A small air cylinder lifts a tool head, and this mount holds it on a flat upright plate, 58 mm wide, and also takes the head's adjustable lower stop. Measured from the plate's front face and middle, and up from the lower of two rows of M5 screws at x = ±22, z = 0 and 18: the cylinder's axis is 25 mm forward at x = 0, its M10 × 1 nose is 9 mm long under a shoulder at z = 8, and an M4 stop rod moves up and down at x = -38, 17 mm forward, with 7 mm nuts that land at z = 2. A guide rail on the plate ends at z = -9. The head's own plate rises to z = -11, the nut on the cylinder's rod to z = -8.5, and the heater's terminal cap, which lies left of x = -10 and from 30 mm forward, to z = -4; the cylinder pushes with 100 N and pulls with 90 N, the landed nuts press with 150 N, and 200 are needed a year.

Cylinder and stop have to keep their places to each other, so one block milled from 6061 does both jobs. An 8 mm back plate takes the four M5 screws. From it stand a shelf for the cylinder and an ear for the stop.

The shelf is 9 mm thick, so the nose's whole thread is engaged. Its 28 mm width leaves about 4 mm to the screw heads on either side. With 100 N acting 17 mm in front of the back plate it sees under 5 MPa.

The ear is 14 mm wide and 8 mm thick, with a 5.5 mm hole in which the M4 rod runs free while its nuts land on the rim. There 150 N at a 9 mm lever gives about 9 MPa.

The risen head's plate stays 10 mm below the shelf and 5 mm below the ear. The rod's nut stays 7.5 mm below the shelf, and the terminal cap, which reaches under the shelf's front left corner, only 3 mm, so the shelf can't grow downward. The block is tumbled and anodised.

CAD program (CadQuery, mm):

```python
"""Cylinder mount. The upright plate's front face is at y = -10, forward is -Y, and the lower screws are at z = 38."""

import cadquery as cq

CLEAR = {3: 3.4, 4: 4.5, 5: 5.5, 6: 6.6, 8: 9}
LIFT_W = 58
LIFT_T = 10
LIFT_SCREWS = [(x, z) for x in (-22, 22) for z in (38, 56)]
Z_GUIDE_H = 13
CYLINDER_Y = -35
CYLINDER_Z = 46
HEAD_T, HEAD_BACK = 8, -LIFT_T - Z_GUIDE_H
HEIGHT_ROD_AT = (-38, HEAD_BACK - HEAD_T / 2)
HEIGHT_EAR_Z = 40


def block(xs, ys, zs):
    """A box between limits."""
    size = [b - a for a, b in (xs, ys, zs)]
    return cq.Workplane("XY", origin=(xs[0], ys[0], zs[0])).box(*size, centered=False)


x, y = HEIGHT_ROD_AT
mount = (
    block((x - 7, LIFT_W / 2), (-LIFT_T - 8, -LIFT_T), (32, 62))
    .union(block((x - 7, x + 7), (y - 6, -LIFT_T), (32, HEIGHT_EAR_Z)))  # the height rod's nuts land on this ear
    .union(block((-14, 14), (CYLINDER_Y - 13, -LIFT_T), (CYLINDER_Z - 9, CYLINDER_Z)))
    .copyWorkplane(cq.Workplane("XY", origin=(0, 0, HEIGHT_EAR_Z)))
    .pushPoints([HEIGHT_ROD_AT])
    .hole(CLEAR[5], 8)
    .copyWorkplane(cq.Workplane("XZ", origin=(0, -LIFT_T, 0)))
    .pushPoints(LIFT_SCREWS)
    .circle(CLEAR[5] / 2)
    .cutBlind(8)
    .copyWorkplane(cq.Workplane("XY", origin=(0, 0, CYLINDER_Z)))
    .pushPoints([(0, CYLINDER_Y)])
    .hole(10, 9)  # M10 x 1, the cylinder's nose
)

result = mount
```
